Two batteries of 29 kg each stand side by side in a steel tray, and a clamp across their tops holds them down. This part ties the clamp to the tray. There are two, 110 mm apart, in the gap between the batteries.

Measure from the upper face of the tray's floor, which is 3 mm thick and may be pierced. The batteries are 211 tall, and the gap between them is 12 wide. The clamp is 2 mm sheet with 5.5 mm holes, and its underside must come to rest at 218, so that the foam beneath it is squeezed by the right amount and no more.

In a van the pack may be thrown upward with its own weight, 285 N for each of the two. The clamp is taken off at every battery change, from above. The tray is powder coated. 240 a year.

The clamp should stop on metal, not on the fitter's judgement, so the post is also the gauge for the foam. It is a bright bar of S235, 10 mm in diameter and 221 long. It passes through the 3 mm floor, is welded there, and its upper face stands at 218.

In a gap of 12 mm a 10 mm bar leaves 1 mm at each side. A plain long bolt from below would be thinner, but it could turn, and its head would stand out under the tray.

The top has an M5 thread 12 deep. At 285 N the screw's 14 mm² stress area sees 20 MPa. The clamp screw goes in from above, so nothing has to be held from below. Both ends are faced to length and chamfered by 0.5, which helps the bar into the floor's hole. The thread is masked when the tray is coated.

CAD program (CadQuery, mm):

```python
"""Clamp post. Welded into the tray's floor, between the batteries; the clamp is screwed down on its end.

z = 0 is the post's lower end, flush with the underside of the tray's floor: 3 below the upper face from which the brief measures.
"""

from math import radians, tan
import cadquery as cq

TAPPED = {5: (12, 16), 6: (14, 18), 8: (15, 20)}  # depth of thread and of drill in the end of a pin
HITCH_Z = 128
BATTERY = (307, 169, 211)
BED_Z = HITCH_Z
RUNNER = (60, 6)
TRAY_Z = BED_Z + RUNNER[1]
TRAY_T = 3
BATTERY_Z = TRAY_Z + TRAY_T
BATTERY_TOP = BATTERY_Z + BATTERY[2]
CLAMP_Z = BATTERY_TOP + 7
CLAMP_POST_D = 10


def blind_hole(z, d, depth, drill):
    """A blind hole down from z: d across to depth[0], then as drilled to depth[1], with the drill's point."""
    return (
        cq.Workplane("XZ", origin=(0, 0, z))
        .polyline([
            (0, 0),
            (0, -depth[1] - drill / 2 * tan(radians(20))),
            (drill / 2, -depth[1]),
            (drill / 2, -depth[0]),
            (d / 2, -depth[0]),
            (d / 2, 0),
        ])
        .close()
        .revolve(360, (0, 0), (0, 1))
    )


r, length = CLAMP_POST_D / 2, CLAMP_Z - TRAY_Z
post = (
    cq.Workplane("XY")
    .circle(r)
    .extrude(length)
    .faces("<Z or >Z")
    .edges()
    .chamfer(0.5)
    .cut(blind_hole(length, 5, TAPPED[5], 4.2))
)

result = post
```
